Behind the water tank of an incubator lies insulation, two equal layers deep. Positions are from the cabinet's centreline and the ground, seen from the front.

- Tank back: 599.4 mm wide, from 82.8 to 822.2 mm high. The cabinet's rear wall is 25.9 mm behind it and 657.6 mm wide inside.
- Loss through the back: about 13 W, with 37 °C in the tank and 20 °C in the room.
- An access port crosses at x = -210, z = 708 mm. Its rubber sleeve is 39 mm thick.
- The lead of a heating mat comes from under the tank at x = -248 to -224 mm, about 75 mm up. It turns left and climbs in the cabinet's rear left corner, between x = -317 and -311 mm.
- The base's rear flange ends 53 mm up; a deck starts at 852.8 mm.
- Insulation above and below the tank is 24 mm thick, and its rear edges need cover.
- 6,000 a year.

Two 12 mm plies of felt fill 24 of the 25.9 mm behind the tank. At 0.04 W/mK they lose 0.443 m² x 17 x 0.04 / 0.024 = 12.6 W, just within the allowance.

The blanket is cut with a knife from flat felt, 617 x 779.4 mm. In height it passes the tank by 20 mm at each end, to cover the edges of the insulation there. Their outermost, coolest strip stays bare: 4 mm above the tank, and 5.5 mm below it, where the 1.5 mm heating mat lies between. To cover that too, the blanket must be made 790.4 mm high: still 4.3 mm clear of the base's flange and 5.1 mm clear of the deck, it then passes the tank by 25.5 mm at each end. In width it passes it by only 9 mm a side. That leaves a 20 mm channel in the cabinet's corner, where the heater's lead can climb without being squeezed.

To reach that channel the lead must cross the blanket's lower left corner. A piece 89.5 mm wide and 26 mm high (31.5 mm on the taller blanket) is cut away there, up to 88.8 mm above the ground and 5 mm past the lead's right side.

The port's hole is 41 mm, 1 mm larger all round than the rubber sleeve, so little tank wall is left bare.

CAD program (build123d, mm):

```python
"""Rear blanket. Leaves the cabinet's corner free for the heater's lead.

x counts from the cabinet's centreline, to the right as seen from the front.
y points down, from the tank's middle, 452.5 mm above the ground; z points to the rear.
"""

from build123d import *

WIDTH = 660
SHEET = 1.2
ROOM_W = 541
ROOM_H = 681
ROOM_Z = 452.5
LINER = 1
WATER = 27
PLY = 12
TANK_X = ROOM_W / 2 + LINER + WATER
TANK_H = ROOM_H + 2 * (LINER + WATER + SHEET)
MAT_LEAD_X = -236
PORT_X = -210
PORT_Z = 708
PORT_HOLE = 40
CUT = Mode.SUBTRACT


def level(z=0):
    return Plane.XY.offset(z)


def holes(plane, diameter, spots, reach=5):
    with Locations(*[plane.location * Pos(x, y) for x, y in spots]):
        Cylinder(diameter / 2, 2 * reach, mode=CUT)


def block(x0, x1, y0, y1, z0, z1, mode=Mode.ADD):
    with Locations((min(x0, x1), y0, z0)):
        Box(abs(x1 - x0), y1 - y0, z1 - z0, align=Align.MIN, mode=mode)


def slab(width, height, radius, z0, z1, draft=0):
    with BuildPart() as piece:
        with BuildSketch(level(z0)):
            RectangleRounded(width, height, radius)
        extrude(amount=z1 - z0, taper=draft)
    return piece.part


with BuildPart() as blanket:
    add(slab(2 * TANK_X + 20, TANK_H + 4 * PLY - 8, 3, 0, PLY))
    holes(Plane.XY, PORT_HOLE + 1, [(PORT_X, ROOM_Z - PORT_Z)], PLY)
    block(-WIDTH / 2, MAT_LEAD_X + 17, TANK_H / 2 - 6, TANK_H, 0, PLY, CUT)

result = blanket.part
```
